Between jobs a rubber cup, 25 × 29 mm, must be held over the nozzles of a wall printer's head so that the ink does not dry, and this part carries the cup and the two magnets that hold it there. From the cup's centre, the magnets sit 56 mm above and below, each 13 mm in diameter with an M3 stud; the cup's 6.4 mm rubber port passes through the part for a syringe; and the head's face behind it is 44.5 mm wide and 157 mm high. Pressing the cup's lip in by its nominal 0.5 mm takes about 20 N, ink may drip on the part, and 300 are needed a year.

The plate is a beam on two magnets, loaded by the cup in the middle, and it must bend much less than the lip's 0.5 mm. Steel 2 mm thick and 30 mm wide gives 20 × 112³ / (48 × 206,000 × 20) = 0.14 mm. In balance with the lip, 0.5 × 141 / 181 = 0.39 mm of press remains. At 1 mm thickness it would be an eighth as stiff, 18 N/mm against the lip's 40 N/mm, and would press the lip in by only 0.5 × 18 / 58 = 0.16 mm.

At 30 × 130 mm it stays inside the head's face. Corners of 8 mm radius suit a part that is put on and taken off by hand.

It has three holes. The 6 mm one in the middle is smaller than the rubber port, which therefore grips in it. The two of 3.4 mm take the magnets' studs.

The part is S235, laser cut flat, then tumbled so that no burr cuts the rubber, and zinc plated against the ink's moisture.

The part in FreeCAD (millimetres):

```python
"""Cap plate. Presses the capping cup on the nozzles between jobs, and while a syringe on the cup's port draws the ink through."""

import FreeCAD as App
import Part
from FreeCAD import Vector

CLEAR = {3: 3.4, 4: 4.5, 5: 5.5, 6: 6.6, 8: 9}
CAP_PLATE = (30, 130, 2)
CAP_MAGNETS = 56
CAP_PORT = 6


def plate(w, h, t, r, holes):
    box = Part.makeBox(w, h, t, Vector(-w / 2, -h / 2, 0))
    corners = [e for e in box.Edges if e.BoundBox.ZLength > t / 2]
    part = box.makeFillet(r, corners)
    return part.cut([Part.makeCylinder(d / 2, t, at) for at, d in holes])


CAP_SPOTS = [Vector(0, s * CAP_MAGNETS, 0) for s in (-1, 1)]

result = plate(*CAP_PLATE, 8, [(Vector(0, 0, 0), CAP_PORT), *((p, CLEAR[3]) for p in CAP_SPOTS)])
Part.show(result)
```
